Design the strap that hangs an artificial forearm from the wearer's upper arm. Take the elbow's axis as datum. On it, each side of the forearm has a rigid wing whose inner face is 42.5 mm from the arm's centre line, with a 6 mm barrel through it under a 12 mm head. The elbow bones are 79 mm across, so only 3 mm is free between bone and wing.

From about 25 mm above the axis the arm narrows to roughly 64 by 68 mm; this varies between wearers and through the day. The strap must follow the elbow from straight to 120° and be closed with one hand. At worst the forearm is pulled off with 883 N, shared by both sides. It lies on skin or a sleeve all day. 300 a year.

The strap has to be thin beside the bones, soft on the arm and strong in tension, so it is one piece of 1.5 mm nylon webbing with a hook-and-loop face. A laser cuts it and seals the edges, and it is heat-set over a form.

A band 45 mm wide starts 25 mm above the axis. Its ends overlap by about 134 mm, over the back and both sides of the arm. On each side a 19 mm hanger runs down to the pivot. It lies flat on the wing, then turns in by 35° to step 9 mm toward the thinner arm.

A 6.2 mm hole lets the hanger turn on the barrel. Beside it 12.8 × 1.5 mm of webbing carries 441 N, or 23 MPa. The end is rounded and reaches 12 mm past the axis, so that the hole doesn't tear out; that still needs a pull test. Webbing is strongest along its length, which the band takes; the hangers pull on its weaker cross threads, so the test needs a hanger cut that way.

The worst pull sets the size of the overlap. Toward the bones the arm widens by 7.5 mm a side over 25 mm. With a friction of 0.3 on a sleeve, 441 N then spreads the band by about 670 N a side, and the slanting hanger adds 160 N, so the band carries about 415 N. Hook-and-loop holds roughly 0.1 N/mm² in shear, so the 134 × 45 mm is good for 600 N. The 415 N needs 92 mm of it, which leaves 42 mm to adjust. The overlap stops short of the arm's front: at 120° the forearm's edge comes within 0.2 mm of the band's front corners, so a second layer has no room there.

The model, in OpenSCAD:

```openscad
// Elbow cuff. One piece of webbing: a band that laps on the back of the arm, and a hanger on each side.
// Origin on the wrist's hinge, x up the arm: the elbow's axis lies along y at x = 244. The back of the arm is toward +z.

$fn = 180;
eps = 0.01;

ELBOW_X = 244;
WING_Y = 42.5;
CUFF_X = [269, 314];
CUFF_INSIDE = [64, 68];
CUFF_R = 24;
CUFF_T = 1.5;
CUFF_LAP = 0.05;  // its hook-and-loop lap closes it to the wearer's arm
HANGER_W = 19;
HANGER_END_X = 232;
HANGER_END_R = 9;
HANGER_BEND_X = 253;
HANGER_R = 6;
HANGER_ANGLE = 35;
CUFF_POST_HOLE = 6.2;

HANGER_Y = [WING_Y - CUFF_T, CUFF_INSIDE[0] / 2];  // its inner face, at the wing and at the cuff

a = CUFF_INSIDE[0] / 2;
b = CUFF_INSIDE[1] / 2;
r = CUFF_R;
t = CUFF_T;
lap = t + CUFF_LAP;

// The lap covers the back and both sides. Its ends stop at the front corners, where the bent elbow leaves room for one layer.
function band(m) = [
    [lap - a - m, r - b],
    [lap - a - m, b + m, r + m],
    [a + m, b + m, r + m],
    [a + m, -b - m, r + m],
    [-a - m, -b - m, r + m],
    [-a - m, b + lap + m, r + lap + m],
    [a + lap + m, b + lap + m, r + lap + m],
    [a + lap + m, r - b]
];

high = HANGER_Y[0];
low = HANGER_Y[1];
knee = HANGER_BEND_X + (high - low) / tan(HANGER_ANGLE);
shift = t * tan(HANGER_ANGLE / 2);
hanger = [
    [HANGER_END_X - eps, high],
    [HANGER_BEND_X, high, HANGER_R],
    [knee, low, HANGER_R + t],
    [CUFF_X[0] + eps, low],
    [CUFF_X[0] + eps, low + t],
    [knee + shift, low + t, HANGER_R],
    [HANGER_BEND_X + shift, high + t, HANGER_R + t],
    [HANGER_END_X - eps, high + t]
];

function reversed(list) = [for (i = [len(list) - 1 : -1 : 0]) list[i]];
function xy(c) = [c[0], c[1]];
function unit(v) = v / norm(v);

// The arc that rounds corner c, between its neighbours.
function corner_arc(before, c, after, radius) =
    let (
        u = unit(before - c),
        v = unit(after - c),
        angle = acos(u * v),
        centre = c + unit(u + v) * radius / sin(angle / 2),
        from = c + u * radius / tan(angle / 2) - centre,
        first = atan2(from[1], from[0]),
        sweep = (180 - angle) * sign(cross(c - before, after - c)),
        steps = max(1, round($fn * abs(sweep) / 360))
    )
    [for (i = [0 : steps])
        let (q = first + sweep * i / steps)
        centre + radius * [cos(q), sin(q)]];

// A polygon whose corners are rounded where they name a radius.
module outline(corners) {
    n = len(corners);
    polygon([
        for (i = [0 : n - 1])
            let (c = corners[i])
            each len(c) > 2
                ? corner_arc(xy(corners[(i + n - 1) % n]), xy(c), xy(corners[(i + 1) % n]), c[2])
                : [c]
    ]);
}

module hangers() {
    intersection() {
        for (s = [0, 1])
            mirror([0, s, 0])
                linear_extrude(height = 2 * HANGER_W, center = true)
                    outline(hanger);

        rotate([90, 0, 0])
            linear_extrude(height = 100, center = true)
                offset(r = HANGER_END_R)
                    offset(delta = -HANGER_END_R)
                        translate([HANGER_END_X, -HANGER_W / 2])
                            square([CUFF_X[1] - HANGER_END_X, HANGER_W]);
    }
}

module cuff() {
    translate([CUFF_X[0], 0, 0])
        rotate([90, 0, 90])
            linear_extrude(height = CUFF_X[1] - CUFF_X[0])
                outline(concat(band(0), reversed(band(t))));
}

difference() {
    union() {
        hangers();
        cuff();
    }
    translate([ELBOW_X, 0, 0])
        rotate([90, 0, 0])
            cylinder(d = CUFF_POST_HOLE, h = 100, center = true);
}
```
